The front of a tracked robot's hull is closed by this removable plate. From the hull's foremost corner the front drops 249 mm along a slope that leans back 20° from the vertical, and the top rises rearward at 20° under the deck's front lip, which ends 34 mm from the corner at the sides and 23 mm in the middle; the hull is 360 mm wide, its hatch is 308 mm wide from 31 to 210 mm down the slope with a gasket round it, and M5 standoffs lie at ±167 mm by 36 and 216, and at ±67 by 224. Ten a year are needed, to face mud, brush and splash, and a post between the tracks may press on the plate with a steady 900 N.

The corner between front and top meets the mud first, so I want no seam there. One laser-cut sheet with a single 90° fold makes both faces.

The folded brow is 60 mm long. It runs under the deck's lip by 26 mm at the sides and 37 mm in the middle, so water runs off over the joint and not into it.

For the post, take 900 N at the middle of the 179 mm hatch: 40 N m. Spread over a strip about 200 mm wide, a 3 mm plate sees 134 MPa. Mild steel S235 stays elastic, and dents beyond that can be beaten out.

The plate spans the full 360 mm, so it bears on the hull sides' edges. Six 5.5 mm holes take the screws. The finish is powder coating.

The part in build123d (millimetres):

```python
"""Nose plate, drawn in the vehicle's frame: x runs rearward, y to the right from the hull's middle, z up from the ground.

The hull's foremost corner, from which the slope is measured, lies at x = 73, z = 334."""

import math
from build123d import *

X = Vector(1, 0, 0)
Y = Vector(0, 1, 0)
BOTH = (-1, 1)


def sin(a): return math.sin(math.radians(a))


def cos(a): return math.cos(math.radians(a))


def tan(a): return math.tan(math.radians(a))


CLEAR = {3: 3.4, 4: 4.5, 5: 5.5, 6: 6.6, 8: 8.5, 10: 10.5, 12: 12.5}  # clearance holes
HULL_HALF = 180
HULL_T = 3
BELLY_Z = 100
NOSE_X, NOSE_Z, NOSE_LEAN, BROW_L = 73, 334, 20, 60
EDGE_Y = 167  # rows of cover screws
NOSE_SCREWS = [(s * y, v) for y, v in ((EDGE_Y, 36), (EDGE_Y, 216), (67, 224)) for s in BOTH]
NOSE_FACE = Plane((NOSE_X, 0, NOSE_Z), Y, (-cos(NOSE_LEAN), 0, -sin(NOSE_LEAN)))
BROW_FACE = Plane((NOSE_X, 0, NOSE_Z), Y, (-sin(NOSE_LEAN), 0, cos(NOSE_LEAN)))


def point(plane, u, v, w=0): return plane.origin + plane.x_dir * u + plane.y_dir * v + plane.z_dir * w


def v_at(plane, z, w=0): return (z - point(plane, 0, 0, w).Z) / plane.y_dir.Z


def seats(plane, spots, w=0): return [plane.location * Pos(u, v, w) for u, v in spots]


def outline(corners, closed=True):
    """A wire through corners (x, y, z) or (x, y, z, radius)."""
    spots, turns = [Vector(*tuple(c)[:3]) for c in corners], []
    for k, (corner, p) in enumerate(zip(map(tuple, corners), spots)):
        if len(corner) > 3 and corner[3]:
            a, b = (spots[k - 1] - p).normalized(), (spots[(k + 1) % len(spots)] - p).normalized()
            half, r = a.get_angle(b) / 2, corner[3]
            turns.append([p + a * (r / tan(half)), p + (a + b).normalized() * (r / sin(half) - r), p + b * (r / tan(half))])
        else:
            turns.append([p])
    edges = []
    for turn, onward in zip(turns, turns[1:] + turns[:closed]):
        if len(turn) == 3:
            edges.append(Edge.make_three_point_arc(*turn))
        if (onward[0] - turn[-1]).length > 1e-6:
            edges.append(Edge.make_line(turn[-1], onward[0]))
    return Wire(edges)


def bosses(places, d, z0, z1, mode=Mode.ADD):
    add([Solid.make_cylinder(d / 2, z1 - z0, Plane(p * Pos(0, 0, z0))) for p in places], mode=mode)


def holes(places, d, depth):
    bosses(places, d, -depth, 0, Mode.SUBTRACT)


def folded(t, out, base, *flanges):
    """Sheet metal of thickness t, bent at an inside radius of t, from the sharp corners of its outer faces.

    base looks toward out. A flange is (number of the face that it hangs on, corners, relief slots); its first two corners lie on the bend,
    and each relief slot runs (from, to) along the bend from the first corner."""
    corners = [base] + [f[1] for f in flanges]
    faces = [Face(outline(c)) for c in corners]
    normal = faces[0].normal_at()
    normals, bends, cuts = [normal if normal.dot(out) > 0 else -normal], [], [[] for _ in faces]
    for child, (parent, own, *slots) in enumerate(flanges, 1):
        a, b = (Vector(*tuple(c)[:3]) for c in own[:2])
        along, length = (b - a).normalized(), (b - a).length
        back = normals[parent].cross(along)
        back = back if faces[parent].is_inside((a + b) / 2 + back * 0.5, 1e-3) else -back
        onward = faces[child].normal_at().cross(along)
        onward = onward if faces[child].is_inside((a + b) / 2 + onward * 0.5, 1e-3) else -onward
        angle, sense = (-back).get_angle(onward), 1 if onward.dot(normals[parent]) < 0 else -1
        normals.append(normals[parent] * cos(angle) - back * (sense * sin(angle)))
        radius = 2 * t if sense > 0 else t
        setback = radius * tan(angle / 2)

        def strip(s0, s1, way, depth):
            return Face(outline([a + along * s0 - way, a + along * s1 - way, a + along * s1 + way * depth, a + along * s0 + way * depth]))

        free = [any((Vector(*tuple(c)[:3]) - end).length < 1e-3 for c in corners[parent]) for end in (a, b)]
        cuts[child].append(strip(-8 * t, length + 8 * t, onward, setback))
        cuts[parent].append(strip(-8 * t * free[0], length + 8 * t * free[1], back, setback))
        cuts[parent] += [strip(s, s + 1.5 * t, back, setback + 0.6 * t) for s, is_free in zip((-1.5 * t, length), free) if not is_free]
        for s0, s1 in slots:
            cuts[parent].append(strip(s0, s1, back, setback + t))
            cuts[child].append(strip(s0, s1, onward, setback + t))
        bends.append((parent, child, a, along, length, back * setback, onward * setback, sense * radius, slots))
    faces = [max(f.cut(*c).faces(), key=lambda piece: piece.area) for f, c in zip(faces, cuts)]
    solids = [Solid.extrude(f, n * -t) for f, n in zip(faces, normals)]
    for parent, child, a, along, length, back, onward, radius, slots in bends:
        reach = [[s for v in map(Vector, faces[k].vertices()) if (v - a - step).cross(along).length < 1e-4 and -8 * t < (s := (v - a).dot(along)) < length + 8 * t]
                 for k, step in ((parent, back), (child, onward))]
        stops = [max(map(min, reach)), *(s for pair in sorted(slots) for s in pair), min(map(max, reach))]
        ways = [normals[parent], (normals[parent] + normals[child]).normalized(), normals[child]]
        for s0, s1 in zip(stops[::2], stops[1::2]):
            centre = a + back + along * s0 - normals[parent] * radius
            skin, core = ([centre + w * r for w in ways] for r in (radius, radius - t))
            section = Wire([Edge.make_three_point_arc(*skin), Edge.make_line(skin[2], core[2]), Edge.make_three_point_arc(*core[::-1]), Edge.make_line(core[0], skin[0])])
            solids.append(Solid.extrude(Face(section), along * (s1 - s0)))
    add(solids)


def across(half, a, b):
    """A face that spans the hull between two (x, z) points."""
    return [(a[0], -half, a[1]), (a[0], half, a[1]), (b[0], half, b[1]), (b[0], -half, b[1])]


def under(plane, v, w=-HULL_T):
    p = point(plane, 0, v, w)
    return (p.X, p.Z)


tip = (NOSE_X, NOSE_Z)
with BuildPart() as part:
    folded(HULL_T, -X, across(HULL_HALF, tip, under(NOSE_FACE, v_at(NOSE_FACE, BELLY_Z), 0)), (0, across(HULL_HALF, tip, under(BROW_FACE, -BROW_L, 0))))
    holes(seats(NOSE_FACE, NOSE_SCREWS), CLEAR[5], HULL_T)

result = part.part
```
